Cartons of up to 20 kg, standing on 480 x 235 mm with the long side along the belt, ride on a conveyor belt 480 mm wide, and something has to support the belt between its two end drums. The conveyor's side rails are 510 mm apart inside. Each has a T-slot for M6 nuts along its inner face, 12 mm below the belt's underside, and the rails' tops are 8 mm above that underside. The drums' brackets begin 846 mm from the conveyor's middle, at both ends. The belt slides on this part all day in a dusty hall, and its edges must not catch. One conveyor each, 200 a year.

The belt needs a smooth, level surface from rail to rail, so one folded sheet does the work of a plate and its supports. It is DC01, 2 mm thick, laser cut and bent down along both sides.

Its top lies level with the belt's underside. It is 509.5 mm wide, so the 480 mm belt runs almost 15 mm clear of each rail and meets no cut edge at the sides. It is 1660 mm long and ends 16 mm short of the drum brackets. The belt does run over the cut edges at these two ends. Left square, they could scrape the belt and catch its splice, so the top edge at both ends is rounded to a radius of 1 mm and left without burrs. This is done on the flat blank, before bending, and so the rounding runs on down the outside of the flanges.

The flanges are 26 mm deep and lie against the rails. At the full 510 mm the sheet would have no play between them, and one bent half a millimetre too wide would not drop in. So it is 509.5 mm wide, and ordered to ±0.5 mm; the screws then draw the rails in to the flanges, as the long rails give more easily than the folded sheet. Four M6 screws a side, 500 mm apart, go into the T-slots 12 mm below the top, with their heads under the sheet, away from the belt.

A 20 kg carton bends the sheet across its 510 mm span to about 60 N/mm², which is safe. It will sag by some millimetres under the heaviest carton; how much the bolted flanges reduce that is to be tested.

The part in build123d (millimetres):

```python
"""Slider bed, in its place on the conveyor: z = 0 is the floor, the top face (the belt's underside) is z = 712, and the belt runs along Y."""

import math
from dataclasses import dataclass
from build123d import *

CONVEYOR_W = 590
CONVEYOR_H = 720
SIDE_RAIL_W = 40
INSIDE_X = CONVEYOR_W / 2 - SIDE_RAIL_W
DRUM_D = 80
DRUM_Z = 672
BELT_T = 2
BELT_Z = DRUM_Z + DRUM_D / 2 + BELT_T
SLOT_Z = CONVEYOR_H - 20
BED_L, BED_FLANGE, BED_SCREW_Y = 1660, 26, (-750, -250, 250, 750)
BED_PLAY = 0.25  # a side; the width over the flanges is held to 0.5 either way
BED_EDGE = 1  # radius at the two ends, where the belt runs over them
CLEARANCE = {2.5: 2.9, 3: 3.4, 4: 4.5, 5: 5.5, 6: 6.6, 8: 9, 10: 11, 12: 13.5, 16: 17.5}
HEAD_D = {2.5: 4.5, 3: 5.5, 4: 7, 5: 8.5, 6: 10, 8: 13, 10: 16, 12: 18}
DRILL_POINT = 140
FACING = {"+Z": Rot(0, 0, 0), "-Z": Rot(180, 0, 0), "+X": Rot(0, 90, 0), "-X": Rot(0, -90, 0), "+Y": Rot(-90, 0, 0), "-Y": Rot(90, 0, 0)}


@dataclass
class Holes:
    """A pattern of like holes. Each spot lies on the face, with its Z pointing out of the piece."""

    name: str
    spots: list
    d: float
    depth: float
    through: bool = True
    pitch: float = 0
    reamed: bool = False
    counterbore: tuple = ()  # diameter, depth
    countersink: float = 0  # diameter
    screw: float = 0
    tip: float = DRILL_POINT

    @property
    def drill_d(self):
        return round(20 * (self.d - self.pitch - 0.2 * self.reamed)) / 20

    @property
    def drill_depth(self):
        return self.depth if self.through else self.depth + 3 * self.pitch + self.reamed

    @property
    def seats(self):
        """Where the screws' heads come to lie."""
        sunk = self.counterbore[1] if self.counterbore else max(self.countersink / 2 - 1.12 * self.screw, 0)
        return [spot * Pos(0, 0, -sunk) for spot in self.spots]

    @property
    def threads(self):
        return [{"male": False, "d": self.d, "pitch": self.pitch, "from": point(spot), "to": point(spot, 0, 0, -self.depth)} for spot in self.spots]


def clear(name, spots, thread, depth, sunk=0):
    return Holes(name, spots, CLEARANCE[thread], depth, counterbore=(HEAD_D[thread] + 1, sunk) if sunk else (), screw=thread)


def point(frame, x=0, y=0, z=0):
    return [round(v, 4) for v in (frame * Pos(x, y, z)).position]


def at(facing, *points):
    return [Pos(*p) * FACING[facing] for p in points]


def section(*corners):
    """Half the section of a turned piece, through corners (diameter, z), or (diameter, z, chamfer); a negative chamfer is a radius."""
    with BuildSketch(Plane.XZ) as half:
        with BuildLine():
            Polyline([(c[0] / 2, c[1]) for c in corners], close=True)
        make_face()
        for d, z, size in (c for c in corners if len(c) == 3):
            corner = half.vertices().sort_by_distance((d / 2, z, 0))[0]
            chamfer(corner, size) if size > 0 else fillet(corner, -size)
    return half.sketch


def turn(*corners, mode=Mode.ADD):
    revolve(section(*corners), Axis.Z, mode=mode)


def drill(*patterns):
    for holes in patterns:
        mouth = [(holes.d, 0)]
        if holes.counterbore:
            wide, deep = holes.counterbore
            mouth = [(wide, 0), (wide, -deep), (holes.d, -deep)]
        elif holes.countersink:
            mouth = [(holes.countersink, 0), (holes.d, (holes.d - holes.countersink) / 2)]
        floor = [(0, -holes.depth)]
        if not holes.through:
            core = [(holes.drill_d, -holes.depth), (holes.drill_d, -holes.drill_depth)] if holes.drill_d < holes.d else []
            floor = [*core, (0, -holes.drill_depth - holes.drill_d / 2 / math.tan(math.radians(holes.tip / 2)))]
        with BuildPart() as tool:
            turn((0, 0.5), (mouth[0][0] + bool(holes.countersink), 0.5), *mouth, (holes.d, -holes.depth), *floor)
        with Locations(*holes.spots):
            add(tool.part, mode=Mode.SUBTRACT)


def folded(corners, thickness, plane=Plane.YZ):
    """The section of a bent sheet. Corners are (u, v), or (u, v, radius) at a bend, on one face; the metal lies to the right of them."""
    with BuildSketch(plane) as strip:
        with BuildLine():
            FilletPolyline([c[:2] for c in corners], radius=[c[2] for c in corners[1:-1]])
            offset(amount=thickness, side=Side.RIGHT)
        make_face()
    return strip.sketch


BED_X, BED_Z, BED_T = INSIDE_X - BED_PLAY, BELT_Z - BELT_T, 2
BED_FOLDS = [(-BED_X, BED_Z - BED_FLANGE), (-BED_X, BED_Z, 2 * BED_T), (BED_X, BED_Z, 2 * BED_T), (BED_X, BED_Z - BED_FLANGE)]
BED_HOLES = clear("side rails", [spot for facing, side in (("-X", 1), ("+X", -1)) for spot in at(facing, *((side * (BED_X - BED_T), y, SLOT_Z) for y in BED_SCREW_Y))], 6, BED_T)

with BuildPart() as bed:
    extrude(folded(BED_FOLDS, BED_T, Plane.XZ), BED_L / 2, both=True)
    drill(BED_HOLES)
    fillet(bed.edges().filter_by(Axis.X).group_by(Axis.Z)[-1], BED_EDGE)  # runs on round the bends and down the flanges

result = bed.part
```
